A 90 mm nominal pin, turned to 89.75, carries the rocking caster beam of a heavy cart. It is held at both ends in 20 mm steel plates, and each plate needs a proper seat for it.

- The plate has a 130.5 mm round opening on the pin's axis.
- On the plate's inner side a bearing flange runs 1 mm away, so nothing may stand proud there.
- On the outer side, ribs leave 158 mm free to left and right of the axis. The plate ends 120 mm below it.
- A keeper that locks the pin is screwed to the outer face of one seat with two M12 × 35 screws, 42 mm left and right of the axis and 60 mm below. The keeper is 12 mm thick.
- Load up to 200 kN across the pin at either seat, and rarely 440 kN, when a kerb stops the cart. The pin does not turn in it.
- Both seats must line up after fixing.
- Yearly need: 80.

In the bare plate the pin would press with 200,000 / (20 × 90) = 111 MPa on an edge cut by flame or laser. A turned seat 45 mm long brings that down to about 49 MPa on a smooth bore. The rare 440 kN makes 109 MPa, which S355 stands.

It is a stepped ring of S355, turned from bar. A 130 mm spigot, 20 mm long, sits in the plate's opening with 0.25 mm of play all round and ends flush inside. The weld carries the load, and the spigot would catch it if the weld gave way. Outside stands a collar of 190 mm by 25, which gives room for a fillet weld all round and stays inside the ribs.

The keeper's threads go into the collar. The screws reach 35 - 12 = 23 mm into its 25 mm. At 73 mm from the axis the holes just miss the spigot. Both rings get them, so there is one part to stock.

The bore is 90 mm. The pair is welded in with the pin through both, which lines them up.

CAD program (CadQuery, mm):

```python
"""Pivot boss."""

import cadquery as cq

SIDES = (-1, 1)
PIVOT_T = 20
PIN_D = 90
BOSS_D, BOSS_T, BOSS_SPIGOT = 190, 25, 130
KEEPER_HOLES = [(s * 42, -60) for s in SIDES]
EDGE = 1


def make_pivot_boss():  # the pair is welded in with the pin through both
    flange = cq.Workplane("XY").circle(BOSS_D / 2).extrude(BOSS_T).faces(">Z").edges().chamfer(EDGE)
    return (
        flange
        .faces(">Z").workplane().circle(BOSS_SPIGOT / 2).extrude(PIVOT_T)
        .faces(">Z").workplane().hole(PIN_D)
        .faces("<Z or >Z").edges().chamfer(EDGE)
        .copyWorkplane(cq.Workplane("XY", origin=(0, 0, BOSS_T)))
        .pushPoints(KEEPER_HOLES).hole(12)
    )


result = make_pivot_boss()
```
